- Joins the head of a training console to the top of its lifting column. Datum: the column's axis; y runs back.
- Below: column 94 mm square, with M8 threads at (±33, ±33), for M8 x 20 cap screws.
- Cables leave the column through an opening 48 mm wide, from y 19 to 43.
- Above: an upright aluminium tube with 4 mm walls, x -60 to 60 and y -110 to 50, which must become one piece with this part.
- Load: about 80 N m from the overhanging head and screen, and 70 N m more when someone pushes the head; 150 N m together.
- 30 a year, indoors.

The outline follows the tube and the holes follow the column, so what is left to choose is the metal and its thickness. The tube is aluminium and must become one piece with the foot, so I weld it on all round, which calls for a weldable aluminium plate: 6061, laser cut.

Under 150 N m the foot pivots on the column's front edge, 80 mm ahead of the rear screws, so those two pull 1,875 N. They sit 15 mm from the middle of the tube's rear wall. The cable opening leaves 72 mm of plate there. At 8 mm thick the stress is 1,875 x 15 / (72 x 8² / 6) = 37 MPa. Beside a weld, 6061 keeps a yield of only about 110 MPa, so this margin is wanted.

With 8 mm of plate, the 20 mm screws still have 12 mm of thread in the column.

The part in FreeCAD (millimetres):

```python
"""Neck foot."""

import FreeCAD as App
import Part
from FreeCAD import Vector

CLEAR = {2.2: 2.5, 2.5: 2.9, 2.9: 3.2, 3: 3.4, 4: 4.5, 5: 5.5, 6: 6.6, 8: 9, 12: 13}  # clearance holes


def grid(us, vs):
    return [(u, v) for u in us for v in vs]


COLUMN_TOP = 900
COLUMN_BOLTS = grid((-33, 33), (-33, 33))
CABLE_WAY = (-24, 24, 19, 43, 5)
NECK_HALF, NECK_Y, NECK_T, NECK_FOOT_T, NECK_FLANGE_T = 60, (-110, 50), 4, 8, 10
DECK_LOW = 1017


def prism(outline, start, end):
    """An oblong with rounded corners between two levels."""
    u0, u1, v0, v1, radius = outline
    box = Part.makeBox(u1 - u0, v1 - v0, end - start, Vector(u0, v0, start))
    corners = [e for e in box.Edges if abs(e.CenterOfMass.z - (start + end) / 2) < 1e-6]
    return box.makeFillet(radius, corners)


def bosses(places, diameter, start, end):
    """Round bosses between two levels."""
    return [Part.makeCylinder(diameter / 2, end - start, Vector(x, y, start)) for x, y in places]


NECK_PLAN = (-NECK_HALF, NECK_HALF, *NECK_Y, 2 * NECK_T)
NECK_TOP = DECK_LOW - NECK_FLANGE_T

foot = prism(NECK_PLAN, COLUMN_TOP, COLUMN_TOP + NECK_FOOT_T)
for hole in bosses(COLUMN_BOLTS, CLEAR[8], COLUMN_TOP, NECK_TOP):
    foot = foot.cut(hole)
foot = foot.cut(prism(CABLE_WAY, COLUMN_TOP, NECK_TOP))

result = foot
Part.show(result)
```
